- Upper hinge bracket of a vacuum oven's door. It goes on last, from above, once the door stands on its lower hinge.
- Datum: the right one of two M6 threads in the cabinet's front face; the other is 30 mm to its left.
- Pivot: upright steel pin, 7.92 mm in diameter and 16 mm long, 52.5 mm in front of the datum. It hangs into a bush in the door, 13.5 to 21 mm above the datum. The door needs 1.5 mm of play above the bush.
- Stop: a second such pin, 24.1 mm in front and 3.6 mm to the right, meets the door's face at 220°.
- Room: the cabinet's side is 18.5 mm to the right; the door's glass frame begins 19.8 mm below.
- Load: the 14 kg door pulls sideways on the pivot with about 75 N, in whichever direction it stands. Latched, it also pushes the pivot forward with about 60 N, as four springs of 72 N each press its glass on the chamber's gasket.
- Visible, wiped with ethanol. 1,500 a year.

Two pins must stand upright in front of a vertical face, so the bracket is a simple angle: one plate on the cabinet, one over the door. It is laser cut from 4 mm S235 and bent once, with a 5 mm inside radius. Mild steel lets both pins be welded into their 8 mm holes before everything is chromed.

The upper plate's underside lies 22.5 mm above the screws, which gives the 1.5 mm of play over the bush. It reaches 66 mm forward, 13.5 mm past the pivot. A width of 52 mm takes in both pins and both 6.6 mm screw holes.

With the door square to the cabinet, the pull bends the upright plate at the screw holes, where 38.8 mm of width remains: 75 N x 17 mm / 103 mm³ = 12 MPa. With the door shut it twists the bracket, and pulls on one screw with about 75 x 52.5 / 30 = 130 N. The springs' push tilts the bracket on its lower edge, 11.5 mm below the screws, and adds at most 60 x 28.5 / 11.5 = 150 N. An M6 screw carries these 280 N many times over.

The outer corners are rounded by 3 mm, as hands pass them.

The model, in OpenSCAD:

```openscad
// Top hinge. x = 0 is the middle of the door, y = 0 the cabinet's front face, z = 0 half the cabinet's height;
// x runs to the right, y to the back, z up. The brief's datum, the right screw, is at [274, 0, 238].

$fn = 96;

HEIGHT = 516;
TOP = HEIGHT / 2;
DOOR_FRONT = -68;
DOOR_BACK = -37;
HINGE_W = 52;
HINGE_T = 4;
HINGE_H = 38;
HINGE_REACH = 66;
HINGE_X = 259;
HINGE_GAP = 1;
HINGE_Z = TOP + HINGE_GAP;
END_FLOAT = 1.5;  // the door's play under the top hinge
HINGE_SCREWS = [for (x = [-15, 15]) [HINGE_X + x, 238]];
AXIS_X = 274;
AXIS_Y = (DOOR_FRONT + DOOR_BACK) / 2;
PIN_D = 8;
PIN_PLAY = 0.08;
DOOR_SWING = 220;
DOOR_STOP_AT = 21;  // a second pin in each hinge meets the door's face so far from the axis
DOOR_STOP = [AXIS_X, AXIS_Y] + turned([-DOOR_STOP_AT, DOOR_FRONT - AXIS_Y - (PIN_D - PIN_PLAY) / 2], DOOR_SWING);
HINGE_PINS = [[AXIS_X, AXIS_Y], DOOR_STOP];

BEND = 1.25 * HINGE_T;  // inner radius of the bend
CORNER_R = 3;
eps = 0.01;

underside = HINGE_Z + END_FLOAT;
z = underside + HINGE_T;

function turned(v, a) = [v.x * cos(a) - v.y * sin(a), v.x * sin(a) + v.y * cos(a)];

function arc(centre, r, start, end, steps = 24) =
    [for (i = [0 : steps]) let (a = start + (end - start) * i / steps) centre + r * [cos(a), sin(a)]];

// Sheet bent square, its section drawn in y and z.
module folded() {
    centre = [-HINGE_T - BEND, z - HINGE_T - BEND];
    translate([HINGE_X - HINGE_W / 2, 0, 0])
        rotate([90, 0, 90])
            linear_extrude(HINGE_W)
                polygon(concat(
                    [[0, z - HINGE_H]],
                    arc(centre, BEND + HINGE_T, 0, 90),
                    [[-HINGE_REACH, z], [-HINGE_REACH, z - HINGE_T]],
                    arc(centre, BEND, 90, 0),
                    [[-HINGE_T, z - HINGE_H]]
                ));
}

// Outline of a leaf, standing on its rounded end.
module leaf(length) {
    hull() {
        for (x = [-1, 1])
            translate([x * (HINGE_W / 2 - CORNER_R), CORNER_R])
                circle(CORNER_R);
        translate([-HINGE_W / 2, CORNER_R])
            square([HINGE_W, length - CORNER_R + eps]);
    }
}

module holes(points, d, reach = 5) {
    for (p = points)
        translate(p)
            cylinder(d = d, h = 2 * reach, center = true);
}

difference() {
    intersection() {
        folded();
        // rounded corners of the upper leaf
        translate([HINGE_X, -HINGE_REACH, z - HINGE_H - eps])
            linear_extrude(HINGE_H + 2 * eps)
                leaf(HINGE_REACH);
        // rounded corners of the upright leaf
        translate([HINGE_X, eps, z - HINGE_H])
            rotate([90, 0, 0])
                linear_extrude(HINGE_REACH + 2 * eps)
                    leaf(HINGE_H);
    }
    rotate([90, 0, 0])
        holes(HINGE_SCREWS, 6.6);
    translate([0, 0, z])
        holes(HINGE_PINS, PIN_D);
}
```
